When a small circuit breaker opens a short circuit, the arc has to be drawn in and cut into short pieces. Nine plates in a row, 2 mm from one to the next, do this; the arc arrives at their upper edges through a channel 8.1 mm wide between ceramic tiles. Two insulating side sheets, 0.6 mm thick and 8 mm high, hold the plates at mid-height, and the case walls are 10.1 mm apart. The stack is handled as one unit before it goes into the case, so it must hold together by itself. At nine per breaker, the need is 18,000,000 a year.

Steel draws an arc toward itself, so the plates are DC01, nickel plated against rust. They are 0.8 mm thick, which leaves gaps of 1.2 mm at this spacing.

Each plate is 7.9 mm wide, with 0.1 mm to spare on both sides of the channel, and 13.5 mm high. A V notch, 4.4 mm wide at the top and about 5.2 mm deep to its rounded root, leaves steel on both sides of the arriving arc and leads it down into the stack.

A tab 3 mm wide on each side passes through the side sheet and stands 0.4 mm beyond it. Its end is split and spread by 0.4 mm each way, which locks the stack without another part. Over the tabs the plate measures 9.9 mm, inside the 10.1 mm between the walls. The blank is flat and symmetrical, so one stroke makes it.

The part in CadQuery (millimetres):

```python
"""Splitter plate."""

import cadquery as cq

SPLITTER_T = 0.8
SPLITTER = (7.9, 13.5)
CHEEK_T = 0.6
TAB = 3
TAB_SPREAD = 0.4


def splitter_outline(spread):
    """Half of it is mirrored; the tabs are straight as punched, and spread over the cheeks after stacking."""
    x, y, tab = SPLITTER[0] / 2, SPLITTER[1] / 2, TAB / 2
    cheek, tip = x + CHEEK_T, x + CHEEK_T + 0.4
    end = [(cheek, -tab), (cheek, -tab - spread), (tip, -tab - spread), (tip, -1), (cheek, 0), (tip, 1), (tip, tab + spread),
           (cheek, tab + spread), (cheek, tab)] if spread else [(tip, -tab), (tip, tab)]
    half = [(x, -y), (x, -tab), *end, (x, tab), (x, y), (2.2, y)]
    return [*half, (0, 0.5), *[(-px, py) for px, py in reversed(half)]]


result = (
    cq.Workplane("XY")
    .polyline(splitter_outline(TAB_SPREAD))
    .close()
    .extrude(SPLITTER_T / 2, both=True)
    # the outer corners, the mouth of the notch and its root
    .edges("|Z")
    .filter(lambda e: abs(e.Center().y) > SPLITTER[1] / 2 - 0.01 or abs(e.Center().x) < 0.01)
    .fillet(0.5)
)
```
